- Gives a swinging grab handle its locked positions round an upright pole.
- Pole: 38.1 mm outside, 2 mm wall. It needs openings to match this part's, which weaken it in bending.
- Lock pin: 7.9 mm diameter, pushed radially inward by a spring. Its tip must slide round this part between positions. Pulled back, the tip is 23.3 mm from the pole's axis.
- The pin's height can be out by up to 1 mm either way.
- Positions: all round, at most 60° apart, with little play.
- Load: 90 N m about the pole's axis, through the pin.
- Room: the handle's sleeve, 44.3 mm bore, turns round it.
- Needed: 30,000 a year, for indoor use.

Eight positions, 45° apart, beat the 60° limit. Being even in number, the slots lie in opposite pairs, so four cuts straight through make all eight.

Each slot is 8.2 mm wide, 0.3 mm more than the pin, to keep play low. It is 11 mm high, which leaves 1.55 mm above and below the pin. A round hole of 8.2 mm would leave 0.15 mm, and a pin 1 mm out of height would not enter.

The collar is sawn S355 tube, 43 mm outside with a 2.3 mm wall. It slides on the pole with 0.3 mm of play and clears the sleeve by 0.65 mm all round. Its wall adds bearing length for the pin and replaces metal that the slots take from the pole.

At 36 mm long it keeps 12.5 mm of whole ring above and below the slots. It is welded to the pole first, then both are slotted in one set-up, so the openings line up.

The part in FreeCAD (millimetres):

```python
"""Index collar."""

import FreeCAD as App
import Part
from FreeCAD import Vector

POSITIONS = 8
INDEX_D = 43
INDEX_WALL = 2.3
INDEX_L = 36
INDEX_SLOT_W = 8.2  # slight play, so that the plunger drops in by its spring
INDEX_SLOT_H = 11  # upright, so that a pin up to 1 mm out of height still enters


def tube(d, wall, length):
    """A cut length of round tube, standing on z = 0."""
    outer = Part.makeCylinder(d / 2, length)
    return outer.cut(Part.makeCylinder(d / 2 - wall, length))


def index_slots(z):
    """The room of the lock's slots at height z, through both walls of pole and collar."""
    x = -INDEX_D
    r = INDEX_SLOT_W / 2
    top = z + INDEX_SLOT_H / 2
    bottom = z - INDEX_SLOT_H / 2
    p1 = Vector(x, r, bottom + r)
    p2 = Vector(x, r, top - r)
    p3 = Vector(x, -r, top - r)
    p4 = Vector(x, -r, bottom + r)
    outline = Part.Wire([
        Part.LineSegment(p1, p2).toShape(),
        Part.Arc(p2, Vector(x, 0, top), p3).toShape(),
        Part.LineSegment(p3, p4).toShape(),
        Part.Arc(p4, Vector(x, 0, bottom), p1).toShape(),
    ])
    slot = Part.Face(outline).extrude(Vector(2 * INDEX_D, 0, 0))
    return [
        slot.rotated(Vector(0, 0, 0), Vector(0, 0, 1), k * 360 / POSITIONS)
        for k in range(POSITIONS // 2)
    ]


collar = tube(INDEX_D, INDEX_WALL, INDEX_L)
for slot in index_slots(INDEX_L / 2):
    collar = collar.cut(slot)

result = collar
Part.show(result)
```
